- Opens and closes the filling slot of a spice mill from beneath the lid. z = 0 is the flat underside of the lid, on the axis.
- Lid underside: flat to radius 6.5, then a dome of radius 27.2 falling away. The slot spans radius 7.4 to 15.4, with a centre line 130° long.
- Pivot: 9.8 mm post with a flange 1.3 mm below the lid. A wave washer on it needs 0.8 mm of that and pushes up with 15 N at a mean radius of 5.7.
- Finger knob at radius 11.4: flat underside 5 mm across, 2.9 mm tail.
- Room: radius 17, down to z = -4.
- Open, it must pass 6 mm peppercorns; shut, it should lie close under the slot.
- The finger gives 5 N at most, and the shutter must stay where it is left.
- 100,000 a year, to match an antique brass lid.

The washer leaves 0.5 mm for this part, so it is 0.5 mm DC01 sheet, blanked, dished, trimmed, pierced and plated.

A flat plate would leave an open wedge under the domed lid. The sheet is therefore dished at radius 24 outside its flat middle and lies about 0.2 mm below the slot's outer edge. At 16.5 mm radius it overlaps that edge by 1.1 mm.

The window is a 140° sector outside radius 8.3. That leaves an opening 7.1 mm wide for 6 mm corns.

The knob needs a level seat, but the dish slopes. A flat pad of 2.7 mm radius is sunk to 1.4 mm, just below the dish at the pad's outer side, with sloping walls that form in the same stroke. Its 3 mm hole is pierced afterwards.

The 10 mm bore turns freely on the post. Friction does the holding: 15 N x 0.2 x two faces x 5.7 / 11.4 is 3 N at the knob.

CAD program (FreeCAD, mm):

```python
"""Shutter."""

from math import cos, radians, sin, tan

import FreeCAD as App
import Part
from FreeCAD import Vector

LID_H = 11.1
LID_FLAT_R = 6.5
SLOT_R = 11.4
PIVOT_D = 9.8
PIVOT_PLAY = 0.2
SHUTTER_T, SHUTTER_HUB_R, WINDOW_EDGE = 0.5, 8.3, -28
SHUTTER_R, DISH_R, WINDOW_ARC = 16.5, 24, 140  # dished to 0.2 under the slot's outer edge
PAD_R, PAD_DEPTH, PAD_SLOPE = 2.7, 1.4, 35  # level seat for the knob
RIVET_HOLE_D = 3


def polar(r, angle, z=0):
    return Vector(r * cos(radians(angle)), r * sin(radians(angle)), z)


def shutter_form(inset):
    """The solid under the shutter's upper face (inset 0) or lower face (inset SHUTTER_T). z = 0 touches the lid."""
    pad_r, slope = PAD_R + inset * tan(radians(PAD_SLOPE / 2)), tan(radians(PAD_SLOPE))
    dish_mid, dish_end = [
        Vector(LID_FLAT_R + p.x, 0, -DISH_R + p.y) for p in (polar(DISH_R - inset, 72.5), polar(DISH_R - inset, 55))
    ]
    flat_end = Vector(LID_FLAT_R, 0, -inset)
    dish = Part.Arc(flat_end, dish_mid, dish_end).toShape()
    sides = Part.makePolygon(
        [dish_end, Vector(dish_end.x, 0, -DISH_R), Vector(0, 0, -DISH_R), Vector(0, 0, -inset), flat_end]
    )
    profile = Part.Face(Part.Wire([dish] + sides.Edges))
    form = profile.revolve(Vector(0, 0, 0), Vector(0, 0, 1), 360)
    pad = Part.makeCone(pad_r, pad_r + 2 / slope, 2, Vector(SLOT_R, 0, -PAD_DEPTH - inset))
    return form.cut(pad)


def shutter_plate():
    window_end, window_mid = WINDOW_EDGE - WINDOW_ARC, WINDOW_EDGE - WINDOW_ARC / 2
    hub_start, rim_start = polar(SHUTTER_HUB_R, WINDOW_EDGE, -LID_H), polar(SHUTTER_R, WINDOW_EDGE, -LID_H)
    hub_end, rim_end = polar(SHUTTER_HUB_R, window_end, -LID_H), polar(SHUTTER_R, window_end, -LID_H)
    outline = Part.Wire(
        [
            Part.LineSegment(hub_start, rim_start).toShape(),
            Part.Arc(rim_start, polar(SHUTTER_R, window_mid + 180, -LID_H), rim_end).toShape(),
            Part.LineSegment(rim_end, hub_end).toShape(),
            Part.Arc(hub_end, polar(SHUTTER_HUB_R, window_mid, -LID_H), hub_start).toShape(),
        ]
    )
    blank = Part.Face(outline).extrude(Vector(0, 0, 2 * LID_H))
    upright = [e for e in blank.Edges if abs(e.tangentAt(e.FirstParameter).z) > 0.9]
    return blank.makeFillet(0.6, upright)


pivot_hole = Part.makeCylinder((PIVOT_D + PIVOT_PLAY) / 2, 2 * LID_H + 2, Vector(0, 0, -LID_H - 1))
rivet_hole = Part.makeCylinder(RIVET_HOLE_D / 2, 2 * LID_H + 2, Vector(SLOT_R, 0, -LID_H - 1))
plate = shutter_plate().cut(pivot_hole).cut(rivet_hole)

result = shutter_form(0).cut(shutter_form(SHUTTER_T)).common(plate)
Part.show(result)
```
